This is the bearing barrel of a tilting gripper, and it turns through 90 degrees on a fixed 25 mm pin under up to 6.1 kN. It holds two flanged bronze bushes, 32 mm outside and 20 mm long in all, with flanges 39 mm across and 3.5 mm thick, and stands in a fork 60 mm wide in which it needs 0.5 mm of play at each end. Two plates 10 mm thick join it to the gripper, from 6 to 16 mm on each side of its middle, with holes cut to suit it; the end of a square post 45 mm above the axis limits the whole hinge. Forty a year.

The fork fixes the length: 60 mm less two flanges and 0.5 mm of play at each end leaves 52. The bushes fix the bore at 32 mm. What remains open is the outside.

I take 45 mm, a wall of 6.5 mm. That gives the bushes' 39 mm flanges a full seat on the end faces, and enough steel that welding the two plates on doesn't pull the barrel far out of round. What distortion there is goes when the bushes' seat is bored after welding, which also brings both bushes into one line. A barrel turned to 32 mm at once would have no metal left for that, so it is turned with a 30 mm bore for welding, and the last 1 mm a side and the bore's two chamfers are cut afterwards. The model shows the barrel finished, with its bore at 32 mm.

It is turned from thick tube in S355, like the plates it is welded to. Under 6.1 kN each bush bears 3,050 / (20 x 25) = 6 MPa, a light load for bronze. All edges have a 0.5 mm chamfer, which leads the bushes in when they are pressed home.

The model, in FreeCAD:

```python
"""Pivot hub."""

import FreeCAD as App
import Part
from FreeCAD import Vector

END_PLAY = 0.5  # at each end of a plain pivot
BREAK = 0.5
POST_SECTION = (60, 60, 5, 8)
TILT_PIN_D = 25
HUB_D = 45
BUSH_D = 32
PIVOT_BUSH = (TILT_PIN_D, BUSH_D, 20, 39, 3.5)
POST_FACE = POST_SECTION[0] / 2
HUB_L = 2 * (POST_FACE - END_PLAY - PIVOT_BUSH[-1])
outside = HUB_D
bore = BUSH_D  # finished size: turned to 30 for welding, then bored and chamfered
length = HUB_L

base = Vector(0, 0, -length / 2)
part = Part.makeCylinder(outside / 2, length, base)
part = part.cut(Part.makeCylinder(bore / 2, length, base))
part = part.makeChamfer(BREAK, [e for e in part.Edges if isinstance(e.Curve, Part.Circle)])

result = part
Part.show(result)
```
